Each end of a sweeping robot's roller brush turns on a 12 mm spindle at 1,000 rpm. The housing holds that spindle's two sealed bearings, 12 x 32 x 10 mm, side by side. Distances run from the inner face of a 3 mm support plate toward the roller.

- The plate has a 36.2 mm hole, and four 4.5 mm holes on a 47 mm circle.
- The first bearing starts at 3 mm, where an 18 mm pulley hub touches its inner ring.
- A turning cup of 44 mm bore, which keeps hair out, covers the space from 8 to 31 mm.
- The roller's tube, 60 mm inside, starts at 3 mm.
- The belt pulls with 105 N at -16 mm, outside the plate.
- Damp grit and hair are about. Make 800 a year, alike for both ends.

Everything here is round and must run true to one axis, so the housing is turned from 6061 bar, then drilled and tapped. Aluminium is light on a deck that rides on the bristles, and the load is small: 105 x 34 / 10 = 357 N on the outer bearing, about 1 MPa on its seat.

A 36 mm spigot, 2.5 mm long, centres the part in the plate without standing proud of it. The flange is 56 mm across, so that the 60 mm tube turns clear of it, and 6 mm thick. Its four M4 threads take screws from outside, so no heads stand near the roller.

The barrel is 40 mm outside, 2 mm clear of the cup all round. Both bearings go in from the roller's side against a shoulder with a 27 mm bore, which passes the pulley's hub. A circlip in a 33.7 mm groove holds them.

CAD program (CadQuery, mm):

```python
"""Bearing housing."""

import cadquery as cq

SEAT_Z = (3, 23)
HOUSING = [(13.5, -2.5), (17.5, -2.5), (18, -2), (18, 0), (28, 0), (28, 6), (20, 6), (20, 26.5), (19.5, 27), (16.5, 27), (16, 26.5), (16, SEAT_Z[0]), (13.5, SEAT_Z[0])]
CLIP_GROOVE = (33.7, 1.3)  # DIN 472, 32

housing = cq.Workplane("XZ").polyline(HOUSING).close().revolve(360, (0, 0, 0), (0, 1, 0))

clip_groove = cq.Workplane("XY", origin=(0, 0, SEAT_Z[1])).circle(CLIP_GROOVE[0] / 2).extrude(CLIP_GROOVE[1])
housing_bolts = cq.Workplane("XY").polarArray(47 / 2, 45, 360, 4).circle(4 / 2).extrude(6)

result = housing.cut(clip_groove).cut(housing_bolts)
```
